- This plate closes the top of a crop-spraying drone's body and carries its electronics.
- Datum: body centre; X right as seen from the front, Y aft.
- Below it lie six arms, every 60° from X, each held in two clamps. M3 screws pass down into these at 100 and 155 mm out, 19.5 mm either side of each arm's line. A metal plate lies 37 mm lower, under the same clamps.
- A 132 mm round circuit board is centred below. It must lift out through this plate. On it, 55 mm out on each arm's line, stands a plug that a finger must reach.
- A 168 mm hatch sits on top, with four M3 screws at radius 77, at 30°, 150°, 210° and 330°. Their nuts press into 4.2 mm holes.
- Cover brackets: M3 pairs at radius 149, same four angles, ±5 mm across. Camera: two M2 screws at (±4, −150).
- The cover leaves 172 mm towards the arms, 164 mm between.
- Each arm lifts with 88 N at 700 mm.
- Yearly need: 400.

The board decides the middle: a 136 mm opening passes it with 2 mm to spare all round. Six windows, 44 × 32 mm and centred 63 mm out, run on from it so that a finger gets to each plug.

What remains is a ring at least 81 mm wide. Lift bends the arms upward: 88 N × 0.6 m is 53 N m at the inner clamp, and over the 39 mm between the plates' middles that pushes inward with 1.35 kN at each arm. Six equal pushes put about the same force round the ring, so 1,350/(81 × 2) is about 8 MPa, plus some bending.

That is light enough for 2 mm phenolic laminate. It weighs about half as much as aluminium, and it insulates under the leads and modules. It is routed from sheet, holes included. The windows' 8 mm corners suit a stout cutter and keep cracks from starting.

CAD program (CadQuery, mm):

```python
"""Upper plate. Z points up from its underside, which lies 18.5 mm above the body's centre."""

import math
import cadquery as cq

ARM_PITCH = 60
M3_CLEAR = 3.4
CANOPY_SCREW_ANGLES = (30, 150, 210, 330)
PLATE_T = 2
PLATE_FACES, PLATE_CORNER = (166, 156), 10
CLAMP_R = (100, 155)
CLAMP_SCREW = 19.5
DECK_WINDOW_R, DECK_WINDOW = 63, (44, 32, 8)
DECK_OPENING = 136
HATCH_SCREW_R = 77
PRESS_NUT_HOLE = 4.2
BRACKET_SCREW_R, BRACKET_SCREW_Y = 149, 5
CAMERA_SCREWS = ((-4, -150), (4, -150))
BOARD_SCREW_ANGLES = (30, 150, 210, 330)


def polar(radius, degrees, across=0):
    """The point at that radius and bearing, and so far to the left of it."""
    c, s = math.cos(math.radians(degrees)), math.sin(math.radians(degrees))
    return (radius * c - across * s, radius * s + across * c)


def twelve(arm_face, side_face, corner, height):
    """The body's outline."""
    arms = cq.Workplane("XY").polygon(6, 2 * arm_face, circumscribed=True).extrude(height)
    sides = cq.Workplane("XY").polygon(6, 2 * side_face, circumscribed=True).extrude(height)
    return arms.intersect(sides.rotate((0, 0, 0), (0, 0, 1), 30)).edges("|Z").fillet(corner)


CLAMP_HOLES = [polar(r, ARM_PITCH * k, y) for k in range(6) for r in CLAMP_R for y in (-CLAMP_SCREW, CLAMP_SCREW)]
HATCH_HOLES = [polar(HATCH_SCREW_R, a) for a in BOARD_SCREW_ANGLES]
BRACKET_HOLES = [polar(BRACKET_SCREW_R, a, y) for a in CANOPY_SCREW_ANGLES for y in (-BRACKET_SCREW_Y, BRACKET_SCREW_Y)]

window_length, window_width, window_corner = DECK_WINDOW
window = (
    cq.Workplane("XY")
    .rect(window_length, window_width)
    .extrude(PLATE_T)
    .edges("|Z")
    .fillet(window_corner)
    .val()
)
windows = cq.Workplane("XY").polarArray(DECK_WINDOW_R, 0, 360, 6).eachpoint(lambda loc: window.moved(loc))

plate = (
    twelve(*PLATE_FACES, PLATE_CORNER, PLATE_T)
    .cut(windows)  # a finger reaches each drive's plug
    .faces(">Z")
    .workplane(origin=(0, 0, 0))
    .pushPoints([(0, 0)])
    .hole(DECK_OPENING)  # the distribution board lifts out here
    .pushPoints(CLAMP_HOLES + BRACKET_HOLES)
    .hole(M3_CLEAR)
    .pushPoints(CAMERA_SCREWS)
    .hole(2.4)
    .pushPoints(HATCH_HOLES)
    .hole(PRESS_NUT_HOLE)
)

result = plate
```
